- Two of these hang a protective comb under a mower's cutter carriage, one behind the other on the centre line.
- Heights from the blades' underside: the carriage plate's lower face is at +62 mm, the comb's upper face at -8 mm. The plate is 6 mm thick, the comb 4 mm; both have a 6.6 mm hole on the post's axis.
- The post rides up and down with the carriage through a 16 mm hole in a fixed guard. The guard's underside is 108 mm above the ground.
- The user must read the cutting height, 50 to 100 mm in steps of 10, where the post leaves the guard.
- Worst load: 120 N upward on the comb, 76 mm to one side.
- Wet grass, soil and stones.
- Yearly need: 100.

The post spans 70 mm between plate and comb. At 14 mm diameter it leaves 1 mm all round in the guard's hole.

If one post takes the whole side load, it bends with 120 N x 76 mm = 9.1 N m. At a ring over the tapped hole the section is 227 mm³, so the stress is 40 MPa. Each end is tapped M6, 14 mm deep. The broad end faces matter here: a stainless M6 clamps with about 6 kN, and about 4.5 kN keeps the joint closed under that moment.

Six rings, 0.8 mm wide and 0.3 mm deep, stand 10 mm apart. The upper edge of a ring is level with the guard's underside at each full setting: six rings show at 50 mm and one at 100 mm. A groove can't wear off as paint would.

It is turned from 303 bright bar and passivated, since grass juice and soil lie on it all season.

CAD program (FreeCAD, mm):

```python
"""Comb post."""

import math
import FreeCAD as App
import Part
from FreeCAD import Vector

CUT_LOW = 50
CUT_HIGH = 100
FLOOR_Z = 112
GUARD_T = 4
COMB_Z = -8
POST_D = 14
POST_CHAMFER = 0.5
POST_TAP = 14
TICK = (0.8, 0.3)
TICK_PITCH = 10
CARRIER_Z = FLOOR_Z - CUT_LOW  # at the lowest cut the carrier lies on the guard
PITCH = {3: 0.5, 4: 0.7, 5: 0.8, 6: 1, 8: 1.25, 10: 1.5}


def tap_drill(d):
    return round((d - PITCH[d]) * 10 + 0.01) / 10


def drill_point(d):
    return d / 2 / math.tan(math.radians(59))


def tapped(d, depth):
    """A blind tapped hole under z = 0; its drill goes three pitches further."""
    core, deep = tap_drill(d), depth + 3 * PITCH[d]
    point = drill_point(core)
    thread = Part.makeCylinder(d / 2, depth, Vector(0, 0, -depth))
    drill = Part.makeCylinder(core / 2, deep - depth, Vector(0, 0, -deep))
    tip = Part.makeCone(0, core / 2, point, Vector(0, 0, -deep - point))
    return thread.multiFuse([drill, tip]).removeSplitter()


TICK_ZS = [FLOOR_Z - GUARD_T - height - TICK[0] for height in range(CUT_LOW, CUT_HIGH + 1, TICK_PITCH)]


def make_ring(bore, outside, z0, z1):
    """A plain ring about z, from z0 to z1; it cuts the grooves."""
    outer = Part.makeCylinder(outside / 2, z1 - z0, Vector(0, 0, z0))
    return outer.cut(Part.makeCylinder(bore / 2, z1 - z0, Vector(0, 0, z0)))


post = Part.makeCylinder(POST_D / 2, CARRIER_Z - COMB_Z, Vector(0, 0, COMB_Z))
post = post.makeChamfer(POST_CHAMFER, [e for e in post.Edges if isinstance(e.Curve, Part.Circle)])

for z in TICK_ZS:
    post = post.cut(make_ring(POST_D - 2 * TICK[1], POST_D + 1, z, z + TICK[0]))

hole = tapped(6, POST_TAP)
post = post.cut(hole.translated(Vector(0, 0, CARRIER_Z)))
post = post.cut(hole.rotated(Vector(0, 0, 0), Vector(1, 0, 0), 180).translated(Vector(0, 0, COMB_Z)))

result = post
Part.show(result)
```
